- Middle gear of a three-stage reduction in a robot's drive wheel. Each stage is 4 to 1.
- It turns on a fixed 2 mm steel pin between a post and the case lid, 11.4 mm apart. Heights below are from the post's top.
- Driven by: an acetal pinion, module 0.5, 12 teeth, shift +0.3, 15 mm to one side, up to height 4.5.
- Drives: an acetal gear, 48 teeth, shift −0.3, 15 mm to the other side, heights 4.9 to 10.9.
- That driven gear delivers 0.1 N m at 95 rpm, and 0.4 N m in a stall.
- Greased and enclosed; both directions.
- Two per robot, 200,000 a year.

Wheel and pinion are one moulding, so no joint has to carry torque between them. Both neighbours are acetal, so this gear is PA6.

The pinion side decides the strength. A stall puts 0.4 / 0.012 = 33 N on its teeth. Over a 6 mm face that is 33 / (6 × 0.5 × 0.3) = 37 MPa, acceptable for brief stalls only. Normal running gives a quarter of it.

The 0.3 in that sum holds for rounded tooth roots. With sharp ones it is about 0.24, so a stall gives 33 / (6 × 0.5 × 0.24) = 46 MPa, and the notch adds to that: too much for moist PA6. Every tooth root therefore has a radius of 0.15 mm, which still clears the mating tips.

- The wheel has 48 teeth and is 4 mm thick, which keeps it below the driven gear.
- The pinion has 12 teeth, shifted +0.3 against undercut, and is 7 mm long to cover its mate.
- Overall height is 11 mm, leaving 0.4 mm of end play.
- The web is thinned to 1.6 mm, so that the disc cools more evenly.
- The bore runs on a true 3 mm land of 2.12 mm diameter. It opens by 1° toward both ends, so the core pins draw.

The part in build123d (millimetres):

```python
"""Second gear."""

import math
from build123d import *

THIN = 1.6
DRAFT = 0.6
SIDES = (-1, 1)  # left, right
MODULE, PINION, GEAR, SHIFT = 0.5, 12, 48, 0.3  # three stages of 4 to 1
ROOT_R = 0.15  # at the foot of every tooth; sharp roots are too weak in a stall
CASE_H = 27.4
GEAR_LEVELS, GEAR_FACES = (12.4, 16.2, 20.9), (3, 4, 6)  # above the case's floor
PIN_D = 2


def tan(degrees):
    return math.tan(math.radians(degrees))


def polar(r, degrees, x=0, y=0):
    return (x + r * math.cos(math.radians(degrees)), y + r * math.sin(math.radians(degrees)))


def disc(d, *centres):
    with BuildSketch() as s:
        with Locations(*(centres or [(0, 0)])):
            Circle(d / 2)
    return s.sketch


def prism(outline, z0, z1, lean=DRAFT, on=Plane.XY):
    """The outline at z0, drawn to z1; its walls lean in by the draft."""
    with BuildPart() as p:
        extrude(Pos(0, 0, z0) * outline, amount=abs(z1 - z0), dir=(0, 0, z1 - z0))
        if lean:
            neutral = Plane((0, 0, z0), z_dir=(0, 0, z1 - z0))
            add([s.draft([f for f in s.faces() if abs(f.normal_at().Z) < 0.5], neutral, lean) for s in p.solids()], mode=Mode.REPLACE)
    return p.part if on is Plane.XY else on.location * p.part


def pad(outline, z0, z1, lean=DRAFT, on=Plane.XY):
    add(prism(outline, z0, z1, lean, on))


def pocket(outline, z0, z1, lean=DRAFT, on=Plane.XY):
    add(prism(outline, z0, z1, lean, on), mode=Mode.SUBTRACT)


def holes(d, centres, z0, z1, lean=0):
    pocket(disc(d, *centres), z0, z1, lean)


def bore(d, centres, z0, z1, land):
    """A true land of 3 mm from the height land upward, with a lead-in of 1 degree toward each end."""
    holes(d, centres, land, land + 3)
    for start, end in ((land, z0), (land + 3, z1)):
        if start != end:
            holes(d, centres, start, end, -1)


def teeth(module, count, shift, turn=0):
    """Involute spur teeth of 20 degrees with 0.15 module of backlash in a pair; one tooth stands at the angle turn."""
    pitch = module * count / 2
    base, tip, root = pitch * math.cos(math.radians(20)), pitch + module * (1 + shift), pitch - module * (1.25 - shift)
    roll = lambda r: math.tan(a := math.acos(min(base / r, 1))) - a
    half = lambda r: math.degrees((math.pi / 2 - 0.075 + 2 * shift * tan(20)) / count + roll(pitch) - roll(r))
    low = max(base, root + 1.1 * ROOT_R)  # the flank starts above the root's rounding
    radii = (low, low + 0.4 * (tip - low), tip)
    edges = []
    for k in range(count):
        at = turn + k * 360 / count
        up, down = ([polar(r, at + s * half(r)) for r in radii] for s in SIDES)
        foot, heel, toe = polar(root, at - half(low)), polar(root, at + half(low)), polar(root, at + 360 / count - half(low))
        edges += [Edge.make_three_point_arc(*up), Edge.make_line(up[2], down[2]), Edge.make_three_point_arc(*down[::-1]), Edge.make_line(heel, toe)]
        if low > root:
            edges += [Edge.make_line(foot, up[0]), Edge.make_line(down[0], heel)]
    with BuildSketch() as s:
        make_face(edges)
        fillet([v for v in s.vertices() if math.hypot(v.X, v.Y) < root + 0.01], ROOT_R)
    return s.sketch


def pinion(module):
    return teeth(module, PINION, SHIFT)


def wheel_teeth(module, count):
    return teeth(module, count, -SHIFT, 180 / count)


module = MODULE
count = GEAR
face = GEAR_FACES[1]
height = CASE_H - 0.2 - GEAR_LEVELS[1]

with BuildPart() as p:
    pad(wheel_teeth(module, count), 0, face, 0)
    pad(pinion(module), face, height, 0)
    pocket(disc(module * count - 5) - disc(module * PINION + 3), face, THIN, 3)
    bore(PIN_D + 0.12, [(0, 0)], 0, height, height / 2 - 1.5)

result = p.part
```
